Beside each shoulder of the robot, an arm swings down into a pocket behind the side cover. The pocket needs a floor, so that no hand gets from there to the drive chains. 50 a year, half of them for each side.

x runs forward from the drive axle, y out from the middle, z up from the ground. The cover is 3 mm aluminium; its inner face is at y 597 as far as x 709, then turns inward at 40 degrees. The inner side is a fixed wall with its face at y 522. From x 517 to 683 it is open for the arm's hub, down to its lower edge; a guard disc turns there, 260 mm across round x 600, z 588, with its face at y 515.5. The nearest drive chain runs behind wall and disc, out to y 510. At the rear, a 3 mm upright aluminium plate at x 362 to 365 closes the pocket and stands on your floor. A 30 mm buffer post stands at x 728, y 545 and a 12 mm switch at x 760, y 535; both pass through the floor's level. The arm's underside comes down to z 504.6 at the front, and 25 mm must stay free for a finger.

The floor comes and goes with the cover, which is fitted sideways after post and switch.

The finger's 25 mm settle the height: with its top at z 479, the floor stays 25.6 below the arm at its lowest. It is 3 mm 5052 sheet, laser-cut, so it can be welded to the cover and the rear plate and powder-coated with them.

The outline fills the pocket. It runs from x 362 to 793 and from y 523, 1 mm off the fixed wall, to the cover's inner face, whose 40-degree turn it follows; an 8 mm radius clears the bend.

Where the wall is open for the hub, a straight edge does not keep fingers out: it leaves a 7.5 mm gap to the guard disc, and the chain, which reaches out past the disc's edge, is only 13 mm from that edge. ISO 13857 asks for 20 mm behind a slot that wide. So the floor has a lip there, from x 519 to 681, that reaches in to y 518, 2.5 mm off the disc. The disc must grow too, and its designer is asked for 270 mm across instead of 260: level with the floor, 260 mm spans only x 529 to 671, and over each end of the lip a corner 12 mm wide and 9 high would stay open, with the chain right behind. At 270 mm, less than 4 mm stays open there.

Post and switch are already in place when the cover slides in, so round holes would not do. Each gets a slot that opens toward the inner edge, 34 wide for the post and 16 for the switch, with 2 mm at the sides and round the closed end. A 7 mm tongue stays between them, and at least 6 mm of sheet joins the parts outside the slots.

Toward the wall the slots stay open. The switch's opening, under 8 mm, is over 45 mm from the chain and may stay. The post's may not: its corners let an 11 mm fingertip through, less than 30 mm from the chain, where ISO 13857 asks for 80. The floor can't close it, as the post passes there when the cover slides in. So the post must get a 3 mm steel plate, and its designer is asked to have it welded on under that opening, from x 707 to 749 and y 519 to 545, with its top at z 474, 2 mm under the floor. The piece is flat, so turned over it fits the other side.

The part in FreeCAD (millimetres):

```python
"""Pocket floor. With the rear plate, the guard disc and a plate on the buffer's post, it shuts the arm's pocket off from the chains; it slides in round the buffer's post and the limit switch. x and y are the robot's; z 0 is the sheet's middle, 477.5 above the ground."""

import math
import FreeCAD as App
import Part
from FreeCAD import Vector

SEAM = 1
MODULE_Y = 600
COVER_T = 3
COVER_R = 4
COVER_END_X = 710
LEDGE_END_X = 365
CHAMFER = (120, 40)
RAIL_Y = (438, 522)
BUFFER_AT = (728, 545)
BUFFER_SIZE = (40, 15)
BUFFER_POST = (30, 115.4)
LIMIT_AT = (760, 535)
LIMIT_D = 12
HUB_LIP = (519, 681, 518)  # from x, to x, in to y; 2 off each edge of the wall's opening for the hub, 2.5 off the guard disc


def sheet(edges):
    """The sheet within a closed line of edges at its underside."""
    return Part.Face(Part.Wire(edges)).extrude(Vector(0, 0, COVER_T))


def slot(x, y, length, width):
    """A slot's cutter, from its end centre (x, y) length towards -y."""
    r = width / 2
    z = -COVER_T / 2
    a, b = Vector(x + r, y - length, z), Vector(x + r, y, z)
    c, d = Vector(x - r, y, z), Vector(x - r, y - length, z)
    return sheet([
        Part.LineSegment(a, b).toShape(),
        Part.Arc(b, Vector(x, y + r, z), c).toShape(),
        Part.LineSegment(c, d).toShape(),
        Part.Arc(d, Vector(x, y - length - r, z), a).toShape(),
    ])


WING_Y = MODULE_Y - COVER_T


def behind_chamfer(y):
    """Where the inner face of the cover's nose reaches y."""
    angle = math.radians(CHAMFER[1])
    return COVER_END_X - COVER_T * math.tan(angle / 2) + (WING_Y - y) / math.tan(angle)


POCKET_X = LEDGE_END_X - COVER_T
POCKET_Y = RAIL_Y[1] + SEAM

nose = POCKET_Y + COVER_T
start, end, reach = HUB_LIP
corners = [(POCKET_X, POCKET_Y), (start, POCKET_Y), (start, reach), (end, reach), (end, POCKET_Y), (behind_chamfer(nose), POCKET_Y), (behind_chamfer(nose), nose), (behind_chamfer(WING_Y), WING_Y), (POCKET_X, WING_Y)]
points = [Vector(x, y, -COVER_T / 2) for x, y in corners]
floor = sheet(Part.makePolygon(points + points[:1]).Edges)

bend = Vector(behind_chamfer(WING_Y), WING_Y, 0)
floor = floor.makeFillet(2 * COVER_R, [e for e in floor.Edges if e.CenterOfMass.distanceToPoint(bend) < 0.01])

for (x, y), diameter in ((BUFFER_AT, BUFFER_POST[0]), (LIMIT_AT, LIMIT_D)):
    floor = floor.cut(slot(x, y, BUFFER_SIZE[0], diameter + 4))

result = floor
Part.show(result)
```
